Design the front end of a thruster's dry motor housing. It closes the housing against 2 MPa of sea water and lets the motor's cable in.

The datum is the housing's front face: 46 mm outside, 28 mm bore, with four M3 threads 9 deep at a radius of 18.5, spaced 90 degrees. Inside, the motor's plug comes to 12 mm behind that face. The cable must leave square to the axis, midway between two screws, through a bought penetrator with its own face seal: M10 x 1, 7 mm of thread, a 14 mm hexagon 13 high. The penetrator's lead ends in a plug of 6.5 x 5 x 8, which must pass through the threaded hole, and its slack needs somewhere to lie. The depot must get a spanner on the hexagon. One thruster on each vehicle points down, with the datum face 42 mm above the floor. Three per vehicle, 300 a year.

It is a round, sealed plug with one flat feature, so it is turned from 6061 and then milled.

A 27.9 mm spigot, 6 long, carries the O-ring into the 28 mm bore and stays clear of the motor's plug. Ahead of the face the body is 48 mm across and tapers to a tip at 30 mm, which leaves 12 mm to the floor on the pod that points down.

The penetrator needs a flat for its seal, so I mill a channel 17 mm wide down to 14.5 mm from the axis. The hexagon then reaches 27.5 mm out, 5 beyond the channel's edges, and a spanner can hold it there. Between that flat and the 16 mm inner bore lie 6.5 mm of metal for the thread. The bore also holds the lead's slack. The four screw heads sit in 6 mm counterbores with 4 mm of metal under them.

CAD program (CadQuery, mm):

```python
"""Pod nose. The penetrator seals on the floor of an open channel; 5 mm of its hexagon stand clear for the spanner.
z runs along the axis into the housing, whose front face lies at z = -79."""

import cadquery as cq

POD_TIP = -109
POD_CONE = -85
POD_FRONT = -79
NOSE_D, NOSE_SEAM_D, NOSE_SEAM_W, NOSE_SCREW_R, NOSE_SCREW_SEAT = 48, 44, 1.5, 18.5, -83
NOSE_BORE, NOSE_FLOOR = 28, -94
GLAND_AT = -87.5
GLAND_SEAT_R = 14.5
GLAND_SEAT_W = 17
STRUT_ANGLES = (45, 135, 225, 315)
CLEARANCE = {2: 2.4, 2.5: 2.9, 3: 3.4, 4: 4.5, 5: 5.5, 6: 6.6, 8: 8.5}
SMALL_GROOVE_W = 2
SMALL_GROOVE_DEPTH = 1.15


def contour(*points):
    """A closed half section from (diameter, z) corners; a third number chamfers that corner. Gives (radius, z)."""
    out, flat = [], [cq.Vector(p[0] / 2, p[1]) for p in points]
    for k, p in enumerate(points):
        neighbours = (flat[k - 1], flat[(k + 1) % len(flat)])
        out += [flat[k] + (n - flat[k]).normalized() * p[2] for n in neighbours] if len(p) > 2 else [flat[k]]
    return [(v.x, v.y) for v in out]


NOSE = contour(
    (0, POD_TIP), (2, POD_TIP), (NOSE_D, POD_CONE), (NOSE_D, POD_FRONT - NOSE_SEAM_W, 0.5), (NOSE_SEAM_D, POD_FRONT - NOSE_SEAM_W), (NOSE_SEAM_D, POD_FRONT),
    (NOSE_BORE - 0.1, POD_FRONT), (NOSE_BORE - 0.1, POD_FRONT + 6, 0.5), (16, POD_FRONT + 6, 0.5), (16, NOSE_FLOOR), (0, NOSE_FLOOR))

groove = (
    cq.Workplane("XY", origin=(0, 0, POD_FRONT + 2))
    .circle(NOSE_D / 2)
    .circle(NOSE_BORE / 2 - SMALL_GROOVE_DEPTH)
    .extrude(SMALL_GROOVE_W)
)

NOSE_SCREWS = (
    cq.Workplane("XY", origin=(0, 0, NOSE_SCREW_SEAT))
    .polarArray(NOSE_SCREW_R, STRUT_ANGLES[0], 360, len(STRUT_ANGLES))
)
screw_heads = NOSE_SCREWS.circle(6 / 2).extrude(-30)
screw_holes = NOSE_SCREWS.circle(CLEARANCE[3] / 2).extrude(4.5)

channel = cq.Workplane("XY", origin=(-GLAND_SEAT_R, 0, POD_TIP)).box(
    NOSE_D - GLAND_SEAT_R, GLAND_SEAT_W, POD_FRONT - POD_TIP, centered=(False, True, False)
).translate((GLAND_SEAT_R - NOSE_D, 0, 0))

# threads stand at the major diameter
gland_hole = cq.Workplane("YZ", origin=(-GLAND_SEAT_R, 0, GLAND_AT)).circle(10 / 2).extrude(11)

result = (
    cq.Workplane("XZ")
    .polyline(NOSE)
    .close()
    .revolve(360, (0, 0, 0), (0, 1, 0))
    .cut(groove)
    .cut(screw_heads)
    .cut(screw_holes)
    .cut(channel)
    .cut(gland_hole)
)
```
